- The last turning piece of a welding robot's wrist; the torch mount bolts to it. Datum: tool face, measured back into the wrist.
- Tool side: six M4 on a 56 mm circle, and a 4 mm dowel on a 72 mm circle at 60°. The torch mount has an 80 mm H7 recess, 1.5 mm deep, that centres it on the flange's rim.
- Wrist side: a crossed roller bearing with a 70 mm bore, from 9 to 22 mm behind the tool face. A ring gear enters the same inner ring from behind, bears on it with a 75 mm shoulder, and ends 19.2 mm from the tool face. Together they must clamp the ring; twelve M3 screws on a 62 mm circle come through the gear.
- A lip seal for an 80 mm shaft runs between 4.5 and 8.5 mm.
- A cable passes the middle and needs a 50 mm bore.
- Loads: 34 N m of twist and 48 N m of tilt at peak.
- 400 a year, in spatter.

The 50 mm bore and the 56 mm screw circle leave just 1 mm of metal beside each M4 thread. That decides the material: C45, not aluminium. Steel also lets the seal's track be hardened: as turned, C45 has only about 200 HB, and a lip seal in this dirt wants 55 HRC or more.

The piece is a stepped ring, 19 mm long. The front 9 mm is 80 mm across, and the seal runs on it. Behind the step, 10 mm at 70 mm diameter centres the bearing's inner ring. The gear stops 0.2 mm short of it, so the M3 screws clamp the ring and not the two pieces against each other.

The grip is on the ring's end faces, at a mean radius of 36 mm on the gear's side. At 3 kN each, the twelve screws hold 12 × 3,000 × 0.15 × 0.036 = 194 N m by friction, 5.7 times the peak. Their holes are tapped 6.5 mm deep from behind, and the tool's 8 mm from the front. I turn it from thick tube, induction-harden the 80 mm diameter about 1 mm deep, drill and ream it in a jig, grind both diameters and the step to size in one clamping, the 80 mm one by plunging, and blacken it.

CAD program (CadQuery, mm):

```python
"""Tool flange. z runs along its axis toward the tool: the tool face lies at z = 120, and the origin on the wrist's tilt axis."""

import cadquery as cq

HAND_L = 120  # from the wrist's tilt axis to the tool face
LEAD_IN = 0.5
FIT = 0.02  # the rim is this much under the H7 recess of the torch mount
PITCH = {3: 0.5, 4: 0.7, 5: 0.8, 6: 1, 8: 1.25, 10: 1.5, 12: 1.75, 16: 2}
TAP_DRILL = {3: 2.5, 4: 3.3, 5: 4.2, 6: 5, 8: 6.8, 10: 8.5, 12: 10.2, 16: 14}


def tap(workplane, d, depth):
    """Tapped holes at the workplane's points; the core is drilled three pitches deeper than the thread."""
    return workplane.cboreHole(TAP_DRILL[d], d, depth, depth + 3 * PITCH[d])


CROSS_BEARING = (70, 100, 13)
J6_SEAL = (80, 90, 4)
CABLE_BORE = 50
WRIST_FACE = 98

TOOL_PIN_AT = 60
FLANGE_TOP, FLANGE_D = WRIST_FACE + 3, J6_SEAL[0]
GEAR_PCD = 62
BEARING_END = WRIST_FACE + CROSS_BEARING[2]

# rim, then the seat of the bearing below it; every edge that stands out is broken
flange = (
    cq.Workplane("XY", origin=(0, 0, BEARING_END))
    .circle((FLANGE_D - FIT) / 2)
    .extrude(HAND_L - BEARING_END)
    .edges("%CIRCLE")
    .chamfer(LEAD_IN)
    .faces("<Z")
    .workplane()
    .circle(CROSS_BEARING[0] / 2)
    .extrude(BEARING_END - FLANGE_TOP)
    .faces("<Z")
    .edges()
    .chamfer(LEAD_IN)
)

# cable bore
flange = (
    flange.faces(">Z")
    .workplane()
    .hole(CABLE_BORE)
    .edges("%CIRCLE")
    .edges(cq.selectors.RadiusNthSelector(0))
    .chamfer(LEAD_IN)
)

# gear holes
flange = tap(flange.faces("<Z").workplane().polarArray(GEAR_PCD / 2, 15, 360, 12), 3, 6.5)

# tool holes
flange = tap(flange.faces(">Z").workplane().polarArray(56 / 2, 0, 360, 6), 4, 8)

# pin hole
flange = flange.faces(">Z").workplane().polarArray(72 / 2, TOOL_PIN_AT, 360, 1).hole(4, 6)

result = flange
```
